Two walls of a motor's sheet-metal pod meet at a right angle, but each ends 10 mm short of the corner. Close that gap and tie the walls together.

Take the point where the walls' inner faces would meet as datum, with depths below the arm from which the pod hangs. Each wall has 3.5 mm holes for 3 mm blind rivets, 17 mm from the datum, at depths of 14.5 and 75 mm. The floor's upper face is 87.8 mm deep, and the lid's underside 1.2 mm; both have 1.2 mm inside bends nearby. A tab of the lid comes down behind the gap at 45°, its outer face parallel to the line between the walls' inner edges and 1.2 mm inside it. It has a rivet hole at its middle, 14.5 mm deep. The motor's mount ends 1.36 mm behind the front wall's inner face, from 17.8 to 23.3 mm from the datum and down to 6 mm deep; its corner towards the datum has a 5 mm radius. The mount slides square to that wall, and its belt's length sets its place. The pod moves with the arm and carries only itself. There are two such corners, left and right, so 800 a year.

The lid's tab leaves exactly one sheet thickness behind the line between the walls' edges, so a slanted strip of 1.2 mm sheet fits there. I use 5052, laser-cut, bent twice by 45° and anodised.

The slant is 14 mm wide. On each side a 14 mm leg laps inside the wall and reaches 24 mm from the datum, which leaves 7 mm of metal beyond the rivets' centres. The piece is 83.8 mm high, from 2.6 to 86.4 mm deep, so its ends clear the bends of lid and floor.

A full leg on the front wall would leave the motor's mount 1.36 - 1.2 = 0.16 mm, less than bent sheet and the belt's length can vary. So both legs have their upper outer corner cut away, from 18 mm to 24 mm from the datum and down to 8 mm deep. The mount then has the same 1.36 mm as at the bare wall, and 6.5 mm of height remains above the upper rivets' centres.

Four holes in the legs are 3.1 mm, because the rivets expand behind this sheet. The hole in the slant is 3.5 mm: there the sheet lies under the head, and the rivet sets in the lid's tab. The larger hole takes up bending errors. Both legs are alike, so the same part serves the left and right corner.

The model, in OpenSCAD:

```openscad
// Pod corner. The origin is the inner corner of the two walls that it joins.

$fn = 96;
eps = 0.01;

// aluminium covers: thickness, inside bend radius
SKIN = 1.2;
SKIN_R = 1.2;
// in the far sheet, and under the head
RIVET_HOLE = 3.1;
RIVET_PASS = 3.5;

POD_DEPTH = 89;
// corner pieces of the riveted covers, from the walls' inner corner
CORNER_CUT = 10;
CORNER_LEG = 24;
CORNER_RIVET = 17;
POD_RIVET_Z = [-14.5, -75];
// the legs' upper outer corners are cut away beyond these, for the motor's mount
NOTCH_IN = 18;
NOTCH_Z = -8;
SETBACK = SKIN + SKIN_R;
POD_INNER_Z = [SETBACK + 0.2 - POD_DEPTH, -SETBACK - 0.2];

// The area inside the walls and the slant, larger than the legs.
module corner_area() {
    far = 2 * CORNER_LEG;
    polygon([[0, -far], [0, -CORNER_CUT], [-CORNER_CUT, 0], [-far, 0], [-far, -far]]);
}

// The section of the bent strip.
module corner_strip() {
    intersection() {
        difference() {
            offset(r = SETBACK) offset(delta = -SETBACK) corner_area();
            offset(r = SKIN_R) offset(delta = -SKIN - SKIN_R) corner_area();
        }
        translate([-CORNER_LEG, -CORNER_LEG]) square(CORNER_LEG + 1);
    }
}

module leg_notch() {
    translate([-CORNER_LEG - 1, -2 * SKIN, NOTCH_Z])
        cube([CORNER_LEG + 1 - NOTCH_IN, 3 * SKIN, -NOTCH_Z]);
}

// A hole through the skin; its mouth looks along angle, from +x.
module rivet_hole(at, angle, d = RIVET_HOLE) {
    translate(at) rotate([0, 90, angle])
        translate([0, 0, -SKIN - eps]) cylinder(d = d, h = SKIN + 2 * eps);
}

difference() {
    translate([0, 0, POD_INNER_Z[0]])
        linear_extrude(height = POD_INNER_Z[1] - POD_INNER_Z[0]) corner_strip();

    // in both legs, so that the part serves left and right
    leg_notch();
    mirror([1, -1, 0]) leg_notch();

    for (z = POD_RIVET_Z) {
        rivet_hole([0, -CORNER_RIVET, z], 0);
        rivet_hole([-CORNER_RIVET, 0, z], 90);
    }

    // In the sheet under the heads, where they take up the bends' scatter.
    rivet_hole([-CORNER_CUT / 2, -CORNER_CUT / 2, POD_RIVET_Z[0]], 45, RIVET_PASS);
}
```
